This part closes the top of a driverless tugger's control cabinet, 400 mm wide and 180.5 mm deep outside, and carries its controls and lamps. Positions are from the middle of the front edge, as left/right of the vehicle and rearward. Nine 22 mm devices stand at 45, 100 and 155 right, in rows at 30, 82 and 134; an emergency stop of the same size at 168 left, 32; and a signal tower with a 22 mm stem at 178 left, 152. A beacon at 75 left, 90 has three M4 screws on a 35 mm radius and a lead in its middle. The front opening is 350 mm wide. The door's seal lands on the front 13 to 27 mm below the top, and the upper hinge joins the front there too, 3.5 to 9.5 mm down. People strike the stop with the palm. 30 a year.

The top needs a front face as well as a deck, because seal and hinge both land there. I fold a 28 mm lip down along the front of a 1.5 mm DC01 sheet: it covers the seal's whole 14 mm band, and its flat starts 3 mm down, just above the hinge.

The lip is 349 mm long, so it drops into the 350 mm opening with 0.5 mm each side, which the weld closes. The rear and sides are plain edges, welded to the cabinet. The corners have a 3 mm radius, to follow a wall folded from the same sheet.

The lip also stiffens the deck. The emergency stop stands 32 mm from both lip and side wall, so a blow lands on the stiffest corner and no rib is needed.

Eleven holes of 22.3 mm take the standard devices. The beacon has three 4.5 mm holes and a 10 mm one for a grommet round its lead. The laser cuts them all in the flat blank.

The model, in CadQuery:

```python
"""Cabinet top."""

import cadquery as cq

PIPE_D = 28
PIPE_R = PIPE_D / 2
BULK_Y = 197                                  # cross rails behind the cabinet
JOINT_T = 2.5
JOINT_R = PIPE_R + JOINT_T
THIN = 1.5
GROMMET_HOLE = 10
CLEAR = {3: 3.4, 4: 4.5, 5: 5.5, 6: 6.6, 8: 9, 10: 11}

CAB_W = 400
CAB_D = BULK_Y - JOINT_R
CAB_RETURN = 25
CAB_LIP = 28
PANEL_HOLE = 22.3                             # IEC 60947-5-1, 22 mm devices
BUTTON_XS, BUTTON_YS = (-155, -100, -45), (30, 82, 134)
STOP_AT, BEACON_AT, TOWER_AT = (168, 32), (75, 90), (178, 152)
BEACON_SCREW_R = 35

CAB_X = CAB_W / 2
BUTTONS = [(x, y) for x in BUTTON_XS for y in BUTTON_YS]


def cabinet_end():
    """Top: a plate under z = 0 with a lip folded down along its front. The weld fills the lip's gaps and reliefs."""
    lip = CAB_X - CAB_RETURN - 0.5
    plate = (
        cq.Workplane("XY")
        .box(CAB_W, CAB_D, THIN, centered=(True, False, False))
        .edges("|Z")
        .fillet(2 * THIN)
        .translate((0, 0, -THIN))
    )
    relief = (
        cq.Workplane("XY")
        .box(2 * (lip + 2), 3 * THIN, THIN, centered=(True, False, False))
        .translate((0, 0, -THIN))
    )
    # bent square, inner radius THIN
    folded = (
        cq.Workplane("YZ")
        .moveTo(0, -CAB_LIP)
        .lineTo(0, -2 * THIN)
        .tangentArcPoint((2 * THIN, 0), relative=False)
        .lineTo(10, 0)
        .lineTo(10, -THIN)
        .lineTo(2 * THIN, -THIN)
        .tangentArcPoint((THIN, -2 * THIN), relative=False)
        .lineTo(THIN, -CAB_LIP)
        .close()
        .extrude(lip, both=True)
    )
    return plate.cut(relief).union(folded)


top = (
    cabinet_end()
    .copyWorkplane(cq.Workplane("XY"))
    .pushPoints([*BUTTONS, STOP_AT, TOWER_AT])
    .hole(PANEL_HOLE)
    .pushPoints([BEACON_AT])
    .hole(GROMMET_HOLE)
    .center(*BEACON_AT)
    .polarArray(BEACON_SCREW_R, 90, 360, 3)
    .hole(CLEAR[4])
)

result = top
```
